Two live 48 V blades leave a module through its steel rear plate, and behind them stands a busbar that can feed hundreds of amperes into a short. They need an insulating surround; 20,000 a year.

The datum is the centre of the plate's window, on the plate's inner face. The window is 42.5 x 28.5 mm in 1 mm sheet. The blades are 2 mm thick and 20 mm wide, stand 10 mm to either side along the window's length, and end 9 mm outside the datum face. A spring clip of 16 x 22 mm slides over each from outside, and nothing may reach further out than 13 mm. Two 2.9 x 9.5 mm tapping screws come through the plate from outside, 26 mm to either side along the length and 8 mm off the centre line. The plate is lowered over the blades after they are fixed.

The bush needs stiff, flame-retardant insulation with thin walls, so it is moulded in glass-filled PBT V0, parted at the face that seats on the plate.

Its body passes the window with 0.25 mm to spare all round and runs out to the 13 mm limit. That puts the mouth 4 mm beyond the blade tips, so a tool laid across it can't bridge them. Each blade has its own pocket, 18 x 24 mm at the mouth, with room for the clip and a 2 mm wall between the two.

A floor 2 mm thick closes each pocket toward the case, except for a slot of 3 x 21 mm. The slot is widest on the inside, where the blade enters as the plate is lowered.

A 2 mm flange bears on the plate's inner face. Its two ears carry bosses 9 mm high, which give the screws 8.5 mm of plastic to bite in.

The model, in FreeCAD:

```python
"""Blade bush. Carries the blades through the rear plate, each in a pocket that reaches past its tip; z = 0 lies on the plate's inner face and points into the case."""

import math

import FreeCAD as App
import Part
from FreeCAD import Vector

DEPTH = 380
DRAFT = 1
T = 1
CASE_END = 368
BLADES = (45, 65)
BLADE_T = 2
BLADE_W = 20
BUSH_W = 42
BUSH_H = 28
BUSH_WALL = 2
BUSH_FLOOR = 2.5
BUSH_SCREW = (26, 8)

Z = Vector(0, 0, 1)


def rounded_rect(width, height, radius, z=0):
    x, y = width / 2, height / 2
    if radius == 0:
        corners = [(x, y), (-x, y), (-x, -y), (x, -y), (x, y)]
        return Part.makePolygon([Vector(px, py, z) for px, py in corners])
    cx, cy = x - radius, y - radius
    return Part.Wire([
        Part.makeCircle(radius, Vector(cx, cy, z), Z, 0, 90),
        Part.makeLine(Vector(cx, y, z), Vector(-cx, y, z)),
        Part.makeCircle(radius, Vector(-cx, cy, z), Z, 90, 180),
        Part.makeLine(Vector(-x, cy, z), Vector(-x, -cy, z)),
        Part.makeCircle(radius, Vector(-cx, -cy, z), Z, 180, 270),
        Part.makeLine(Vector(-cx, -y, z), Vector(cx, -y, z)),
        Part.makeCircle(radius, Vector(cx, -cy, z), Z, 270, 360),
        Part.makeLine(Vector(x, -cy, z), Vector(x, cy, z)),
    ])


def tapered_block(width, height, radius, z, length, taper):
    inset = abs(length) * math.tan(math.radians(taper))
    start = rounded_rect(width, height, radius, z)
    end = rounded_rect(width - 2 * inset, height - 2 * inset, max(radius - inset, 0), z + length)
    return Part.makeLoft([start, end], True, True)


reach, pitch = DEPTH - CASE_END + T, BLADES[1] - BLADES[0]
ears = [(side * BUSH_SCREW[0], BUSH_SCREW[1]) for side in (-1, 1)]

flange = Part.Face(rounded_rect(BUSH_W + 3, BUSH_H + 3, 2)).extrude(Vector(0, 0, BUSH_WALL))
ear_x, ear_y = BUSH_SCREW
ear_plate = Part.Face(Part.Wire([
    Part.makeCircle(4, Vector(ear_x, ear_y, 0), Z, -90, 90),
    Part.makeLine(Vector(ear_x, ear_y + 4, 0), Vector(-ear_x, ear_y + 4, 0)),
    Part.makeCircle(4, Vector(-ear_x, ear_y, 0), Z, 90, 270),
    Part.makeLine(Vector(-ear_x, ear_y - 4, 0), Vector(ear_x, ear_y - 4, 0)),
])).extrude(Vector(0, 0, BUSH_WALL))

solids = [ear_plate]
for length in (-reach, BUSH_FLOOR + BUSH_WALL):
    solids.append(tapered_block(BUSH_W, BUSH_H, 2, 0, length, DRAFT))

pocket = tapered_block(
    pitch - BUSH_WALL, BUSH_H - 2 * BUSH_WALL, 1, -reach, reach + BUSH_FLOOR, 0.5
)
slot = tapered_block(BLADE_T + 1, BLADE_W + 1, 0, BUSH_FLOOR + BUSH_WALL, -BUSH_WALL, 2)

cutters = []
for side in (-1, 1):
    offset = Vector(side * pitch / 2, 0, 0)
    cutters += [pocket.translated(offset), slot.translated(offset)]

for x, y in ears:
    solids.append(Part.makeCone(3.2, 3, 9, Vector(x, y, 0)))
    cutters.append(Part.makeCone(1.3, 1.2, 9, Vector(x, y, 0)))

bush = flange.multiFuse(solids).removeSplitter()
for cutter in cutters:
    bush = bush.cut(cutter)

result = bush.removeSplitter()
Part.show(result)
```
